To reload the sealant gun, the user pulls its push rod back 204 mm with two or three gloved fingers. We need the knob for the rod's end.

The datum is a shoulder on the rod, where it steps from 8 mm to an M6 stud 7 mm long. The first 1.5 mm of the stud is a relief groove. The knob must tighten against the shoulder and stay on. With the rod fully forward, part of the frame ends 7.5 mm ahead of the shoulder and must not be touched.

Allow for a pull of 100 N when foil jams behind the piston. The knob is used outdoors and gets knocked about in a van. Make it light and cheap; we need 50,000 a year.

A plastic thread would strip or creep under repeated pulls, so a standard M6 steel nut is moulded into a PA6 knob. The rod's shoulder jams on the nut itself, metal to metal, and thread-locking compound keeps it there.

The rod enters a socket 8.1 mm across and 3.5 mm deep before it meets the nut, which steadies the knob and leaves 4 mm to the frame. The pull is carried by the ledge under the nut, about 35 mm²: 100 / 35 = 3 MPa.

The knob is 39 mm across and 13.5 mm high. It flares from a 13 mm neck in a hollow curve, so gloved fingers hook behind the rim. The top is dished between six ribs, 1.3 mm thick at the foot and 1.1 mm at the top, which saves plastic and keeps the walls even. The mould parts at the rim, and a pin in each half holds the nut; that leaves the hole open right through.

The part in CadQuery (millimetres):

```python
"""Knob. z = 0 is the neck's end, nearest the frame, and z points away from the frame; the rod's shoulder is at z = SOCKET_L."""

import math

import cadquery as cq

BORE = 50
KNOB_D = 39
KNOB_H = 13.5
NECK_D = 13
KNOB_RIM = 2.2
KNOB_EDGE = 1.5
FLARE_R = 15
DISH = [(7.5, 0, 0), (7.7, -7.5, 1), (12.5, -2.5, 6), (16, -1.2, 0.8), (16.3, 0, 0)]  # sunk from the top
RIBS, RIB_T, RIB_ROOT, MOULD_DRAFT = 6, 1.4, 0.5, 0.6
SOCKET_D, SOCKET_L = 8.1, 3.5  # the rod enters the knob, and its shoulder jams on the moulded-in nut
NUT_AF, NUT_H = 10, 5.2  # ISO 4032, M6


def outline(corners):
    """A flat face through corners (x, y, radius)."""
    points = [c[:2] for c in corners]
    sketch = cq.Sketch().polygon(points + points[:1])
    for x, y, radius in corners:
        if radius:
            sketch = sketch.vertices(cq.selectors.NearestToPointSelector((x, y, 0))).fillet(radius).reset()
    return sketch


def ribbed(hollow, root, tip):
    """A ring-shaped hollow as a pocket between two radial ribs, which thin from z = root to z = tip."""
    half_root = RIB_T / 2
    half_tip = half_root - abs(tip - root) * math.tan(math.radians(MOULD_DRAFT))
    rib = (
        cq.Workplane("YZ")
        .polyline([(-half_root, root), (half_root, root), (half_tip, tip), (-half_tip, tip)])
        .close()
        .extrude(BORE / 2)
    )
    pieces = hollow.cut(rib).cut(rib.rotate((0, 0, 0), (0, 0, 1), 360 / RIBS))
    pocket = cq.Workplane(obj=min(pieces.solids().vals(), key=lambda s: s.Volume()))
    return (
        pocket.faces("%PLANE")
        .filter(lambda f: abs(f.normalAt().z) < 0.1)
        .edges()
        .filter(lambda e: abs(e.Center().z - tip) > 1e-3)
        .fillet(RIB_ROOT)
    )


def knob_outside():
    rim = KNOB_H - KNOB_RIM
    return (
        cq.Workplane("XZ")
        .lineTo(NECK_D / 2, 0)
        .radiusArc((KNOB_D / 2, rim), FLARE_R)
        .lineTo(KNOB_D / 2 - 0.1, KNOB_H)
        .lineTo(0, KNOB_H)
        .close()
        .revolve(360, (0, 0, 0), (0, 1, 0))
        .faces(">Z")
        .edges()
        .fillet(KNOB_EDGE)
    )


def knob_pocket():
    dish = (
        cq.Workplane("XZ", origin=(0, 0, KNOB_H))
        .placeSketch(outline(DISH))
        .revolve(360, (0, 0, 0), (0, 1, 0))
    )
    return ribbed(dish, 0, KNOB_H)


def make_nut():
    return (
        cq.Workplane("XY", origin=(0, 0, SOCKET_L))
        .polygon(6, NUT_AF / math.cos(math.pi / 6))
        .extrude(NUT_H)
    )


knob = knob_outside()
pocket = knob_pocket()
for k in range(RIBS):
    knob = knob.cut(pocket.rotate((0, 0, 0), (0, 0, 1), k * 360 / RIBS))
knob = knob.cut(cq.Workplane("XY").circle(SOCKET_D / 2).extrude(KNOB_H))
knob = knob.cut(make_nut())

result = knob
```
